A delivery robot's 10 kg battery (270 wide, 180 deep, 135 mm high, its edges rounded to 6 mm) must slide out to the rear on this part, which rests on a steel channel 164 mm deep, its upper edges rounded to 15 mm. Measured from the channel's upright rear face, the battery's middle lies 124 mm forward; that face has four M4 threads, 80 and 114 mm either side of the middle and 18 mm below the top, and the battery's plugs stick out sideways from 47 mm above its foot. A hold-down strap comes down in front of and behind the battery, with M4 screws 11 mm either side of the middle and 108 mm from the battery's centre; sills jolt it with 3 g, nuts on the channel leave 293 mm of width, a charging block 110 mm wide stands behind the channel and ends 11 mm below its top, and 200 are built a year.

Sliding out with the battery on it makes this a drawer: a flat plate, 255 × 236 mm, with everything else bent from it. Two lips, 160 mm long, stand up beside the battery with 0.5 mm of play each side. They rise 18 mm above the plate, well below the plugs. Outside the lips the tray measures 279 mm, so it passes between the nuts.

At the rear two tabs bend down 26 mm and lie flat against the channel's rear face. They stand 132 mm apart, so they pass the charging block with 11 mm to spare each side. They stop the tray at the right depth, and their four clearance holes take the screws from behind, where the technician stands.

The sheet is 4 mm S235, because the strap's four M4 threads are cut straight into it and get one diameter of depth. Laser cutting and four bends need no tool at 200 a year; powder coating follows.

The part in CadQuery (millimetres):

```python
"""Battery tray. A drawer on the steel channel (BRIDGE): with four screws out of its two tabs, it slides out to the rear with the battery on it.
The part's origin lies under the battery's middle, on the channel's top, 124 forward of the channel's rear face; x right, y forward, z up.
BRIDGE_Y, BATTERY_Y and TRAY_STOP_Y count from the robot's wheel axis, TRAY_Z and the z of TRAY_SCREWS from the floor."""

import cadquery as cq

SIDES = (-1, 1)  # left, right
CLEAR = {3: 3.4, 4: 4.5, 5: 5.5, 6: 6.6}
CASTER_H = 100
BRIDGE_Y = 250
BRIDGE_W = 164
BRIDGE_T = {1: 4, -1: 5}
TRAY_Z = CASTER_H + BRIDGE_T[-1]
BATTERY = (270, 180, 135)
BATTERY_Y = -208
TRAY_T = 4
TRAY_Y = 118
TRAY_LIP = (80, 22)
TRAY_TAB = (66, 26)
STRAP_SCREWS = [(d, s * 108) for s in SIDES for d in (-11, 11)]
TRAY_STOP_Y = -BRIDGE_Y - BRIDGE_W / 2
TRAY_SCREWS = [(s * x, TRAY_Z - 18) for s in SIDES for x in (80, 114)]  # (x, z)

half, stop, (lip_y, lip), (tab_x, tab) = BATTERY[0] / 2 + TRAY_T + 0.5, TRAY_STOP_Y - BATTERY_Y, TRAY_LIP, TRAY_TAB
edge = half - 3 * TRAY_T


def bent_block(x, y, top):
    """A block from the tab's lower end to the top, its upper rear edge rounded to follow the bend."""
    return (
        cq.Workplane("XY", origin=(x, y, -tab))
        .box(edge - tab_x, -lip_y - y, tab + top, centered=False)
        .edges("|X and >Z and <Y")
        .fillet(TRAY_T + top)
    )


# floor with a folded lip on each side; every inner radius is one thickness
channel = (
    cq.Workplane("XY")
    .box(2 * half, 2 * lip_y, lip, centered=(True, True, False))
    .edges("|Y and <Z")
    .fillet(2 * TRAY_T)
)
inside = (
    cq.Workplane("XY", origin=(0, 0, TRAY_T))
    .box(2 * (half - TRAY_T), 2 * lip_y, lip - TRAY_T, centered=(True, True, False))
    .edges("|Y and <Z")
    .fillet(TRAY_T)
)
plate = (
    cq.Workplane("XY")
    .box(2 * edge, 2 * TRAY_Y, TRAY_T, centered=(True, True, False))
    .edges("|Z")
    .fillet(5)
)
tray = channel.cut(inside).union(plate)

# tabs folded down behind the steel channel
for x in (-edge, tab_x):
    tray = tray.union(bent_block(x, stop - TRAY_T, TRAY_T).cut(bent_block(x, stop, 0)))

tab_holes = (
    cq.Workplane("XZ", origin=(0, stop, 0))
    .pushPoints([(x, z - TRAY_Z) for x, z in TRAY_SCREWS])
    .circle(CLEAR[4] / 2)
    .extrude(8, both=True)
)
strap_holes = cq.Workplane("XY").pushPoints(STRAP_SCREWS).circle(4 / 2).extrude(8, both=True)

result = tray.cut(tab_holes).cut(strap_holes)
```
